Please design the lower body shell of our electric quadcopter; 20 a year. Datum: on the floor under the rotors' centre, nose toward -y, left +x, z up, in mm.

- Deck: underside at z 193, half-width 129 from y -203 to 138, 98 at -460, 70 at -625, 69 at 528. The shell joins it from below, inside its edge, by a strip of soft sponge rubber.
- Two 20 mm square beams cross at y ±475, centre z 183, and lift out upward.
- Two packs, together 163 wide and 43 high, slide in from the right onto a shelf at z 118, centred on y 0. The shelf's joists reach down to z 99. The bulkheads that carry it, 2 mm thick at y ±83, are bonded into the shell.
- A turning camera neck, 76 across, enters from below at y -240. It carries a ball 90 across, centred at z 105.
- Aerial studs M6 at y 250, z 107 on both flanks; vent M8 at y 25, z 100, right; switch M6 in the tail face.

It carries itself, these fittings, air and rain, from 0 to 40 °C, and the seal of the packs' cover pushes on its right flank with about 40 N. Radios inside must work through it. We have no lay-up room.

Radio has to pass and we can't laminate, so I form the hull from 2.5 mm polycarbonate sheet over a single plug. Amidships each half of the section is 126 mm wide but 212 mm round, so the sheet draws down to about 2.5 x 126 / 212 = 1.5 mm on average, the wall in the program. But it chills and stays thick where it touches the plug first: if the keel's 103 mm didn't stretch at all, the other 23 mm would have to cover 109 mm of bilge and flank, and thin to 2.5 x 23 / 109 = 0.5 mm. So the hot sheet is blown into a bubble before the plug goes in, which spreads the stretch, and the flanks of the first hull must be measured. The sides open upward by 3 degrees to release from it, and the creases between the flat facets have a 3.5 mm radius, because sheet won't draw into a sharp corner. The valley where the belly meets the forebody is a sharp line in the program, which sheet would only bridge. So the plug is finished with an 8 mm ball-nosed cutter, which leaves a 4 mm radius there; that moves the wall out by less than 0.4 mm, where nothing is fitted to it.

The keel's outside lies at z 95. Its inside, at 96.5, clears the joists by 2.5 mm. Forward of the packs the belly steps up to a shallow forebody, which makes room for the camera below it.

The openings are routed after forming. The beam notches are 20.8 mm wide and open at the rim, so a beam drops in from above. The bay opening is 164 x 44.5 mm with its sill level with the shelf. The camera opening is 80 mm, 2 mm clear all round the neck. A 4 mm hole at the lowest flat drains what gets in. The holes for aerials, vent and switch are drilled in a jig, each 0.2 mm over its thread.

The flank above the bay opening is too weak by itself. It is a strip 31 mm high and 1.5 mm thick, and about 12 N of the seal's push lies along it. Between the bulkheads alone it would bend 5 x 12 x 164³ / (384 x 2300 x 8.7) = 34 mm, and the soft joint with the deck hardly stops it from tilting, so it would back away from a seal that is squeezed by only 1 mm. So an aluminium angle 10 x 10 x 1 mm, 162 mm long and 8 g, backs it on the inside from z 165 to 175, with its free leg at the bottom, next to the seal. That bends 5 x 12 x 164³ / (384 x 69000 x 180) = 0.06 mm, and 10 mm of metal hides little from the radios. Epoxy holds its ends to the bulkheads; along the flank it lies in 0.5 mm of elastic adhesive, because polycarbonate grows more than aluminium. It goes in from above after the shelf, which couldn't pass it on the way down.

CAD program (CadQuery, mm):

```python
"""Hull."""

import math
import cadquery as cq

SIDES = (-1, 1)
BOND = 0.1
SPAN = 950  # between neighbouring rotors
HALF = SPAN / 2
TUBE = 20
BEAM_Z = 183
BEAM_TOP = BEAM_Z + TUBE / 2
POD_ROOT = 53  # rotor axis to the beam's end
BEAM_L = SPAN - 2 * POD_ROOT
WALL = 1.5
CREASE_R = 3.5  # the sheet wants a radius at each crease
DECK_T = 2
DECK_TOP = BEAM_TOP + DECK_T
RIM = [(66, 528), (126, 140), (126, -203), (95, -460), (66, -625)]
HULL_DRAFT = 3
KEEL_Z = 95
TRANSOM = [(528, BEAM_TOP), (424, 112)]
BELLY_FRONT = [(-106, KEEL_Z), (-230, 166)]
FORE_KEEL = [(-165, 128), (-536, 151), (-625, BEAM_TOP)]
BILGE, BILGE_FOOT, QUARTER, HEEL = (121, 55, 105), (103, 0, KEEL_Z), (122, 145, 122), (58, 424, 112)
CHINE_REAR, CHINE_FOOT, CHINE_BEAM, CHINE_KEEL, CHIN = (121, -230, 166), (92, -165, 128), (94, -460, 175), (65, -460, 146), (45, -536, 151)
BEAM_NOTCH = TUBE + 0.8
STUB_AT = (250, 107)
VENT_AT = (25, 100)
VENT_THREAD = 8
SWITCH_UP = 58  # up the middle of the transom, reached from behind and below the blades
BAY_Z, BAY_W, BAY_H, BAY_R = 140, 164, 44.5, 4  # opening behind the cover, its sill level with the shelf
BALL_AT = (0, -240, 105)
NECK_Z = (24, 58)
GIMBAL_HOLE = 80


def leaning(at, out):
    """A plane through a point, facing out, with its x level."""
    return cq.Plane(at, cq.Vector(0, 0, 1).cross(out), out)


def facet(a, b, c):
    """The plane through three corners, facing +x."""
    normal = (cq.Vector(b) - cq.Vector(a)).cross(cq.Vector(c) - cq.Vector(a))
    return leaning(a, normal if normal.x > 0 else normal * -1)


def ramps(*profile):
    """Planes across x through a side profile, which runs aft along the top and forward along the bottom."""
    return [cq.Plane((0, *a), (1, 0, 0), (0, a[1] - b[1], b[0] - a[0])) for a, b in zip(profile, profile[1:])]


def flanks(plan, z, lean):
    """Planes that stand on a plan which runs forward, and lean in by an angle."""
    out = [cq.Vector(a[1] - b[1], b[0] - a[0], 0).normalized() for a, b in zip(plan, plan[1:])]
    return [leaning((*a, z), n + cq.Vector(0, 0, math.tan(math.radians(lean)))) for a, n in zip(plan, out)]


def faceted(planes, top, inset):
    """A symmetric convex body below a height, inside the given planes by inset."""
    body = cq.Workplane("XY").rect(SPAN, 2 * SPAN).extrude(top)
    for plane in planes:
        outside = cq.Workplane(plane).workplane(offset=-inset).rect(4 * SPAN, 4 * SPAN).extrude(2 * SPAN)
        body = body.cut(outside)
        if plane.zDir.x > 1e-6:
            body = body.cut(outside.mirror("YZ"))
    return body


def rounded(planes, top, inset):
    """The same body with its creases rounded; the cut at the top stays sharp."""
    core = faceted(planes, top + CREASE_R, CREASE_R).solids()
    skin = max(core.shell(CREASE_R - inset).shells().vals(), key=lambda s: s.Area())
    above = cq.Workplane("XY", origin=(0, 0, top)).rect(SPAN, 2 * SPAN).extrude(SPAN)
    return cq.Workplane(obj=cq.Solid.makeSolid(skin)).cut(above)


def seat(plane, y, z, side=1):
    """A frame on a side facet at (y, z), with its z pointing out and its x level."""
    at, out = plane.origin, plane.zDir
    x = at.x - ((y - at.y) * out.y + (z - at.z) * out.z) / out.x
    return leaning((side * x, y, z), cq.Vector(side * out.x, out.y, out.z))


HULL_SIDES = flanks(RIM, BEAM_TOP, -HULL_DRAFT)
BILGE_FACET, QUARTER_FACET = facet(BILGE, (BILGE[0], 0, BILGE[2]), BILGE_FOOT), facet(BILGE, QUARTER, HEEL)
BELLY_FACETS = [
    *HULL_SIDES[:3], BILGE_FACET, QUARTER_FACET, facet(QUARTER, (*RIM[0], BEAM_TOP), HEEL),
    *ramps(*TRANSOM), *ramps((0, KEEL_Z), *BELLY_FRONT)]
FOREBODY_FACETS = [
    *HULL_SIDES[1:], facet(CHINE_REAR, CHINE_FOOT, CHINE_BEAM), facet(CHINE_BEAM, CHINE_KEEL, CHIN),
    *ramps(*FORE_KEEL), *ramps((BELLY_FRONT[0][0], BEAM_TOP), BELLY_FRONT[0])]


def hull_form(inset, top):
    """The solid hull: a deep belly and a shallow forebody. The plug's cutter rounds the valley between them."""
    return rounded(BELLY_FACETS, top, inset).union(rounded(FOREBODY_FACETS, top, inset))


BAY = seat(HULL_SIDES[1], 0, BAY_Z, -1)
STUB_FRAMES = [seat(QUARTER_FACET, *STUB_AT, side) for side in SIDES]
VENT_FRAME = seat(BILGE_FACET, *VENT_AT, -1)
TRANSOM_FACET = ramps(*TRANSOM)[0]
SWITCH_FRAME = cq.Plane(
    TRANSOM_FACET.toWorldCoords((0, math.dist(*TRANSOM) - SWITCH_UP, 0)), TRANSOM_FACET.xDir, TRANSOM_FACET.zDir)
DRAIN_AT, DRAIN_D = (0, 0, KEEL_Z), 4
DRAIN_FRAME = cq.Plane(DRAIN_AT, (1, 0, 0), (0, 0, 1))
HULL_HOLES = [*((frame, 6.2) for frame in STUB_FRAMES), (VENT_FRAME, VENT_THREAD + 0.2), (SWITCH_FRAME, 6.2), (DRAIN_FRAME, DRAIN_D)]


def make_hull():
    hull = hull_form(0, BEAM_TOP - BOND).cut(hull_form(WALL, DECK_TOP))
    for side in SIDES:
        hull = hull.cut(cq.Workplane("XY").box(BEAM_L, BEAM_NOTCH, BEAM_NOTCH).translate((0, side * HALF, BEAM_Z)))
    hull = hull.cut(cq.Workplane("XY", origin=BALL_AT).circle(GIMBAL_HOLE / 2).extrude(NECK_Z[1]))
    # an aluminium angle, bonded in after the shelf, backs the flank above
    opening = cq.Sketch().rect(BAY_W, BAY_H).vertices().fillet(BAY_R)
    hull = hull.cut(cq.Workplane(BAY).placeSketch(opening).extrude(2 * WALL, both=True))
    for frame, diameter in HULL_HOLES:
        hull = hull.cut(cq.Workplane(frame).circle(diameter / 2).extrude(2 * WALL, both=True))
    return hull


result = make_hull()
```
